The shaft that drives a small conveyor's chain carries, measured from the sprocket's middle plane, a sprocket and hub of 40 mm bore (hub from 2.65 to 38.65 mm, keyway 12 mm wide), two bearing inner rings of 30 mm bore from 108.3 to 146.4 mm on either side, and on the hub's side a coupling half of 25 mm bore from 155 to 190 mm with an 8 mm keyway. Rings and coupling half have a 1 mm chamfer at the bore where they meet the shaft's steps. Hub and sprocket must slide along it to be set in line with a second sprocket. The chain pulls across it at the middle with 800 N, or with 1,270 N if the overload clutch seizes (123 N m at the sprocket's pitch radius of 97 mm); torque is 18 N m in a jam, or 123 N m if the overload clutch seizes, at up to 30 rpm in a dusty room. Five are needed a year.

Three bores of 40, 30 and 25 mm give a stepped bar, turned from C45 steel. It is 336 mm long, and its 40 mm body ends in shoulders at 108.3 mm each side, against which the bearing rings sit.

The body is 0.06 mm under size, so that hub and sprocket slide; journals and stub are only 0.02 mm under. Both key seats lie on one side, 5 and 4 mm deep, and can be milled in one clamping. Step roots have a 0.8 mm radius, outer corners a 1 mm chamfer, and both ends a centre for the lathe.

The stub is the weakest in torsion. Counting only the 21 mm left under its key seat, 123 N m gives 16 x 123,000 / (π x 21³) = 68 MPa. Bending at the hub's key seat, counting only the 35 mm left under it, is about 12 MPa, or 19 MPa with the clutch seized. Zinc plating protects the steel, with the fits left bare.

The model, in build123d:

```python
"""Head shaft."""

from collections import namedtuple
from math import radians, tan
from build123d import *

ON = (Align.CENTER, Align.CENTER, Align.MIN)
SIDE_Y = 125
TOOTH_W = 5.3
BLOCK_INSET = 0.8
BLOCK_Y = SIDE_Y - BLOCK_INSET
INNER_RING_IN = 15.9
SHAFT_D, JOURNAL_D, STUB_D, SHAFT_FIT, SHAFT_CHAMFER, SHOULDER_R = 40, 30, 25, 0.02, 1, 0.8
FITS = {SHAFT_D: 0.06, JOURNAL_D: SHAFT_FIT, STUB_D: SHAFT_FIT}  # hub and sprocket slide along the body, to be set in line
SHOULDER_Y, SHAFT_END_Y, STUB_Y = BLOCK_Y - INNER_RING_IN, 146, 155
CENTRE_DEPTH, CENTRE_ANGLE = 4, 60
Key = namedtuple("Key", "w h length shaft_depth hub_depth")
HUB_KEY, STUB_KEY = Key(12, 8, 32, 5, 3.3), Key(8, 7, 28, 4, 3.3)
HUB_L = 36
HUB_KEY_Y = TOOTH_W / 2 + HUB_L / 2
COUPLING_L = 35


def outline(*points, mode=Mode.ADD):
    """A polygon in place, counter-clockwise whichever way its points run."""
    turn = sum(a[0] * b[1] - b[0] * a[1] for a, b in zip(points, points[1:] + points[:1]))
    with BuildSketch() as sketch:
        Polygon(*(points if turn > 0 else points[::-1]), align=None)
    return sketch.sketch


def keyseat(key, shaft_d, z):
    """The room of a key on the +x side of a shaft along z."""
    with BuildPart() as seat:
        with BuildSketch(Plane.YZ.offset(shaft_d / 2 - key.shaft_depth)):
            with Locations((0, z)):
                SlotOverall(key.length, key.w, rotation=90)
        extrude(amount=key.h)
    return seat.part


TAIL_STEPS = [(JOURNAL_D, -SHAFT_END_Y, -SHOULDER_Y), (SHAFT_D, -SHOULDER_Y, SHOULDER_Y), (JOURNAL_D, SHOULDER_Y, SHAFT_END_Y)]
HEAD_STEPS = [*TAIL_STEPS[:2], (JOURNAL_D, SHOULDER_Y, STUB_Y), (STUB_D, STUB_Y, STUB_Y + COUPLING_L)]
TAIL_KEYS = [(HUB_KEY, SHAFT_D, HUB_KEY_Y)]
HEAD_KEYS = [*TAIL_KEYS, (STUB_KEY, STUB_D, STUB_Y + COUPLING_L / 2)]


def shaft_section(steps):
    corners = [((d - FITS[d]) / 2, z) for d, *ends in steps for z in ends]
    roots = [min(a, b) for a, b in zip(corners[1::2], corners[2::2])]
    with BuildSketch() as section:
        add(outline((0, corners[0][1]), *corners, (0, corners[-1][1])))
        chamfer([section.vertices().sort_by_distance(c)[0] for c in corners if c not in roots], SHAFT_CHAMFER)
        fillet([section.vertices().sort_by_distance(c)[0] for c in roots], SHOULDER_R)
    return section.sketch


steps = HEAD_STEPS
keys = HEAD_KEYS

with BuildPart() as bar:
    revolve(Plane.XZ * shaft_section(steps), Axis.Z)
    for key in keys:
        add(keyseat(*key), mode=Mode.SUBTRACT)
    with Locations(Pos(0, 0, steps[0][1]), Pos(0, 0, steps[-1][2]) * Rot(180, 0, 0)):
        Cone(CENTRE_DEPTH * tan(radians(CENTRE_ANGLE / 2)), 0, CENTRE_DEPTH, align=ON, mode=Mode.SUBTRACT)

result = bar.part
```
